Background: a pool robot's hull needs fixed buoyancy high up at both ends, so that it stays upright and light enough to climb walls. Each piece must lift at least 0.28 kg in water.

Positions in the hull, with height z from the floor and y from the pump's axis toward the end wall:
- End wall: inner face at y = 116.7 where z = 153, leaning inward by 1° as it rises.
- Two upright ribs on that wall leave 196 mm between them.
- Arched roof: underside at z = 206 where y = 66, falling to 184.6 at the wall.
- The pump's well hangs from the roof down to z = 202 and reaches y = 69.
- Filter bag below: top at z = 150.
- Motor box: side at y = 47. Water rises past it to the pump and needs a gap of at least 15 mm.

It must keep its volume at 3 m depth, in chlorinated water, and must not shift. Yearly need: 12,000.

The lift comes from volume, so the block fills the corner that the water does not need. Rigid closed-cell PVC foam of 150 kg/m³ keeps its shape under the 0.03 MPa at 3 m and can be glued to the wall.

The section has four straight sides, so blocks are sawn from one bevelled strip with no mould. It starts at z = 153, 3 mm above the bag. Its outer face leans with the wall to give a full glue face. The top slopes from z = 202 under the edge of the pump's well to 183 at the wall, which keeps it under the arched roof.

The inner face at y = 66 leaves 19 mm beside the motor box for the water. A length of 194 mm fits between the ribs with 1 mm at each end, so they locate the block while the glue sets.

The section is about 1,985 mm², which makes 385 cm³. The lift is 385 × (0.998 − 0.15) = 326 g.

The part in build123d (millimetres):

```python
"""Trim float. It lies on the hull's end wall, between two keepers and under the roof."""

import math
from build123d import *

WALL = 3
DRAFT = 1
HULL_Y = 122
RIM_Z = 20
KEEPER_X = 100


def slope(height, draft=DRAFT):
    return abs(height) * math.tan(math.radians(draft))


SIDE = Plane.YZ  # sketches on a side wall are (y, z), heights are x
TRIM_HALF, TRIM_Y, TRIM_Z, TRIM_WALL_Z, TRIM_TOP = KEEPER_X - 3, 66, 153, 183, 202
TRIM_SECTION = [(TRIM_Y, TRIM_Z), *[(HULL_Y - WALL - slope(z - RIM_Z), z) for z in (TRIM_Z, TRIM_WALL_Z)], (TRIM_Y, TRIM_TOP)]

with BuildPart() as block:
    with BuildSketch(SIDE):
        Polygon(*TRIM_SECTION, align=None)
    extrude(amount=TRIM_HALF, both=True)

result = block.part
```
